- Ends the travel of a robot joint by striking a rubber-jacketed buffer; used at three joints of each arm, 60 a year.
- It stands in an aluminium link, in a hole of 7.98 mm, at least 10 mm deep and square to the face.
- The facing link passes 11 mm away and mustn't be touched.
- The buffers stand 8 mm high on that facing link.
- Worst joint: the drive can push with 82 N m and the pin stands 58 mm from the axis, so it takes 1.4 kN sideways. The middle of the contact is 6.5 mm from the face that holds the pin.
- It must not work loose, and nobody will see or service it.

A standard parallel pin, ISO 2338, 8 × 20 mm, does this job, so nothing special is made.

Half its length is pressed into the link. The other half stands 10 mm out, overlaps the buffer by 7 mm and leaves 1 mm to the facing link.

Bending settles the diameter. The moment is 1,414 N × 6.5 mm = 9,190 N mm, and on an 8 mm section that is 183 MPa, which drawn steel carries. A 6 mm pin would see 433 MPa and could bend. A hard run into the stop adds to this and is still to be tested.

The m6 diameter holds by its press fit in the slightly undersized hole, with no screw to come loose. Chamfers at both ends start it straight.

The model, in build123d:

```python
"""Stop pin."""

from build123d import *

STOP_PIN_D = 8
STOP_PIN_L = 20


def half_section(profile):
    """Corners are (diameter, z), with a chamfer (+) or a radius (-) as a third size."""
    with BuildSketch(Plane.XZ) as section:
        Polygon(*[(d / 2, z) for d, z, *_ in profile], align=None)
        for d, z, size in (corner for corner in profile if len(corner) == 3):
            corner = section.vertices().sort_by_distance((d / 2, z, 0))[0]
            chamfer(corner, size) if size > 0 else fillet(corner, -size)
    return section.sketch


def turned(profile):
    revolve(half_section(profile), Axis.Z)


d = STOP_PIN_D
length = STOP_PIN_L

with BuildPart() as p:
    turned([(0, length), (d, length, 0.1 * d), (d, 0, 0.1 * d), (0, 0)])

result = p.part
```
